Two of these hold an encoder's circuit board at a fixed height behind a small motor. The height matters, because it sets the gap between sensor and magnet.

Heights are from the motor's rear face. A plastic tray 1.2 thick lies on that face, with 3.4 holes that have a 0.3 chamfer on top; the post must hold the tray down without letting it set the board's height. The board's underside is at 6. On the post's centre line the board has a 2.2 hole and the motor an M2 thread.

That line is 8.3 from the motor's axis. A recess in the motor's face reaches out to 6.5, and a hub of radius 5 turns above it. There is a strong magnet nearby. The clamping force comes from one M2 screw for each post. We need 3,000 a year.

If the screw squeezed the plastic tray, the board would sink as the plastic crept. The post therefore has a foot that goes through the tray and stands on the motor, so the clamp is metal to metal.

The foot is 3.3 across and 1.2 long. Its inner edge lies 6.65 from the motor's axis, just outside the recess. Above it the post widens to 4.4. This shoulder keeps the tray down, with 0.2 a side beyond the hole's chamfer, and stays 1.1 clear of the turning hub.

The whole post is 6 high with a plain 2.2 bore, so one M2 screw passes through board and post into the motor. The foot's wall is 0.55.

It is turned from brass C360, which is non-magnetic. Foot, shoulder and bore are cut in one chucking, then the top is faced to height.

The part in CadQuery (millimetres):

```python
"""Board post. Its foot passes through the tray and stands on the motor, so that the board's screw squeezes no plastic."""

import cadquery as cq

SHELL = 1.2
BOARD_LEVEL = 6
BOARD_HOLE_D = 2.2
POST_D = 4.4
POST_FOOT_D = 3.3

result = (
    cq.Workplane("XY")
    .circle(POST_FOOT_D / 2)
    .extrude(SHELL)
    .faces(">Z")
    .workplane()
    .circle(POST_D / 2)
    .extrude(BOARD_LEVEL - SHELL)
    .faces(">Z")
    .workplane()
    .hole(BOARD_HOLE_D)
)
```
